You're designing the outer half of a toy clockwork's gear chamber. Datum is the winding axis (y rearward, z up), with depth measured from the middle plate's face, in mm.

Shafts that turn in it: winding, 1.5 diameter, at 0, 0; camshaft, 1.8, at 5.77, −5.20; and three of 1.2 at 9.25, −2.39, at 9.53, 1.57 and at 9.53, 5.37. The wheels fill depth 0.1 to 3.9, but the winding shaft's wheel ends at 3.6. The winding shaft takes the child's side pushes.

The middle plate is 0.8 thick, 21 by 18.4 overall. It and the cover behind it (2.6 deep) have holes of 1.34 at −5.8, −8.1; −5.8, 6.7; 5.4, 6.8; and 11.7, −7.3. All three must line up.

A leg link moves at depth 5.1 to 6.5. Its slot, 1.9 wide, slides on a fixed point at 5.8, 5.6, and a groove in the body holds that point out to depth 8.7. The link comes within 1.9 of the winding axis. 200,000 a year.

Small gears need true centres, so all five bearings are moulded in one piece, from pins in one block of steel. Acetal makes a good plain bearing with only a trace of oil, so no bushes are needed.

The case is 5.0 mm deep with 0.8 mm walls, which stops 0.1 mm short of the link. Holes are 0.08 mm over the shafts. Low rings round them carry the end thrust of all but the camshaft, and keep those wheels off the floor. The winding shaft gets a ring 0.5 mm high and an outside boss of 0.6 mm, which with the wall make a hole 1.9 mm long. Its lead-in takes 0.3 mm, so 1.6 mm bears against side pushes. The boss has a radius of 1.55 mm, inside the link's 1.9.

Four 1.4 mm pins, 3.2 mm long, pass through the middle plate into the cover with a light press, so one set of pins lines up all three. A stud 1.8 mm thick and 3.4 long guides the link and ends in the body's groove, where it also carries the motor.

CAD program (FreeCAD, mm):

```python
"""Gear case."""

import FreeCAD as App
import Part
from FreeCAD import Vector
from math import cos, radians, sin, tan


def polar(start, length, angle):
    return (start[0] + length * cos(radians(angle)), start[1] + length * sin(radians(angle)))


DRAFT = 1.0
FINE_DRAFT = 0.6
PLAY = 0.05  # a lead-in's cone runs this much deeper than it needs, for a clean cut
FINE_PLAY = 0.04  # a side, at the motor's journals, whose moulds hold 0.03
LEAD_IN = 0.3
PEG_R = 0.7  # pins that line up the case, the middle plate and the cover
PEG_LENGTH = 2.4
WIND_AT = (1.2, 28.6)
SHAFT_R = 0.75
MOTOR_HALF, CASE_WALL = 4.6, 0.8
PARTITION_X = 0.4
GEAR_FLOOR = CASE_WALL - MOTOR_HALF
THRUST_RING = 0.2  # on the gear case's floor, round each bearing but the winding shaft's, which has MAIN_RING
MAIN_MODULE, FINE_MODULE = 0.3, 0.25
MAIN_TEETH, CAM_PINION, CAM_TEETH, IDLER_TEETH, FINE_PINION = 40, 12, 28, 24, 8
MAIN_RING = 0.5
MESH_SET = 0.03  # the centres lie this much closer, since the load pushes the journals apart through their play
CAM_AT = polar(WIND_AT, MAIN_MODULE * (MAIN_TEETH + CAM_PINION) / 2 - MESH_SET, -42)
IDLER_AT = polar(CAM_AT, FINE_MODULE * (CAM_TEETH + FINE_PINION) / 2 - MESH_SET, 39)
ESCAPE_AT = polar(IDLER_AT, FINE_MODULE * (IDLER_TEETH + FINE_PINION) / 2 - MESH_SET, 86)
ANCHOR_REACH = 3.8
ANCHOR_AT = polar(ESCAPE_AT, ANCHOR_REACH, 90)
GOVERNOR_AT = (IDLER_AT, ESCAPE_AT, ANCHOR_AT)
JOURNAL_R = 0.6
CAMSHAFT_R = 0.9
SHAFT_BOSS = 0.6  # on both cases, where it lengthens the winding shaft's bearings
CASE_TOP = 37.1
CASE = [(-6.35, 18.7), (9.0, 18.7), (10.7, 19.5), (14.7, 19.5), (14.7, 35.4), (13.0, CASE_TOP), (-6.35, CASE_TOP)]
CASE_CORNER = 1.5
CASE_PINS = [(-4.6, 20.5), (-4.6, 35.3), (6.6, 35.4), (12.9, 21.3)]
GUIDE_AT, GUIDE_R, GUIDE_END = (7.0, 34.2), 0.9, 8.0

UP, DOWN = Vector(0, 0, 1), Vector(0, 0, -1)


def outline(z, inset):
    """The case's outline with its corners rounded, moved inward by the inset."""
    points = [Vector(x, y, z) for x, y in CASE]
    arcs = []
    for i, corner in enumerate(points):
        before = (corner - points[i - 1]).normalize()
        after = (points[(i + 1) % len(points)] - corner).normalize()
        half_turn = before.getAngle(after) / 2
        reach = CASE_CORNER * tan(half_turn)
        inward = (after - before).normalize()
        centre = corner + inward * (CASE_CORNER / cos(half_turn))
        start = corner - before * reach + UP.cross(before) * inset
        end = corner + after * reach + UP.cross(after) * inset
        middle = centre - inward * (start - centre).Length
        arcs.append((start, middle, end))
    edges = []
    for i, (start, middle, end) in enumerate(arcs):
        edges.append(Part.Arc(start, middle, end).toShape())
        edges.append(Part.LineSegment(end, arcs[(i + 1) % len(arcs)][0]).toShape())
    return Part.Wire(edges)


def drafted(inset, depth):
    """The outline extruded down from the rim, narrowing by the draft angle."""
    narrowing = depth * tan(radians(FINE_DRAFT))
    return Part.makeLoft([outline(PARTITION_X, inset), outline(PARTITION_X - depth, inset + narrowing)], True, True)


def peg(base, radius, length, way):
    """A pin or spigot with a lead-in at its tip."""
    shank = Part.makeCylinder(radius, length - LEAD_IN, base, way)
    tip = Part.makeCone(radius, radius - LEAD_IN, LEAD_IN, base + way * (length - LEAD_IN), way)
    return shank.fuse(tip).removeSplitter()


def socket(mouth, radius, depth):
    """The room of a hole, with a lead-in at its mouth."""
    hole = Part.makeCylinder(radius, depth, mouth, DOWN)
    return hole.fuse(Part.makeCone(radius + LEAD_IN, radius - PLAY, LEAD_IN + PLAY, mouth, DOWN))


def case_room():
    depth = PARTITION_X - GEAR_FLOOR
    radius = PEG_R + CASE_WALL
    columns = [
        Part.makeCone(radius, radius + depth * tan(radians(FINE_DRAFT)), depth, Vector(x, y, PARTITION_X), DOWN)
        for x, y in CASE_PINS
    ]
    return drafted(CASE_WALL, depth).cut(columns)


def case_fittings():
    """What stands on the outside: the boss of the winding shaft, and the stud that guides the link."""
    radius = SHAFT_R + CASE_WALL
    boss = Part.makeCone(
        radius, radius - SHAFT_BOSS * tan(radians(DRAFT)), SHAFT_BOSS, Vector(*WIND_AT, -MOTOR_HALF), DOWN
    )
    stud = peg(Vector(*GUIDE_AT, -MOTOR_HALF), GUIDE_R, GUIDE_END - MOTOR_HALF, DOWN)
    return [boss, stud]


def make_gear_case():
    """Its four pins enter the middle plate first, and so lead its bearings onto the journals.

    Here x is rearward and y is up. The winding axis stands at WIND_AT, and depth runs toward -z from the middle
    plate's face at z = PARTITION_X.
    """
    bearings = [(WIND_AT, SHAFT_R, MAIN_RING), (CAM_AT, CAMSHAFT_R, THRUST_RING), *[(at, JOURNAL_R, THRUST_RING) for at in GOVERNOR_AT]]
    case = drafted(0, MOTOR_HALF + PARTITION_X).multiFuse(case_fittings()).removeSplitter()
    case = case.cut(case_room())
    rings, sockets = [], []
    for at, radius, height in bearings:
        rings.append(Part.makeCylinder(radius + CASE_WALL, height, Vector(*at, GEAR_FLOOR)))
        sockets.append(socket(Vector(*at, GEAR_FLOOR + height), radius + FINE_PLAY, height + CASE_WALL + SHAFT_BOSS))
    case = case.multiFuse(rings).removeSplitter().cut(sockets)
    pegs = [peg(Vector(*at, PARTITION_X), PEG_R, CASE_WALL + PEG_LENGTH, UP) for at in CASE_PINS]
    return case.multiFuse(pegs).removeSplitter()


result = make_gear_case()
Part.show(result)
```
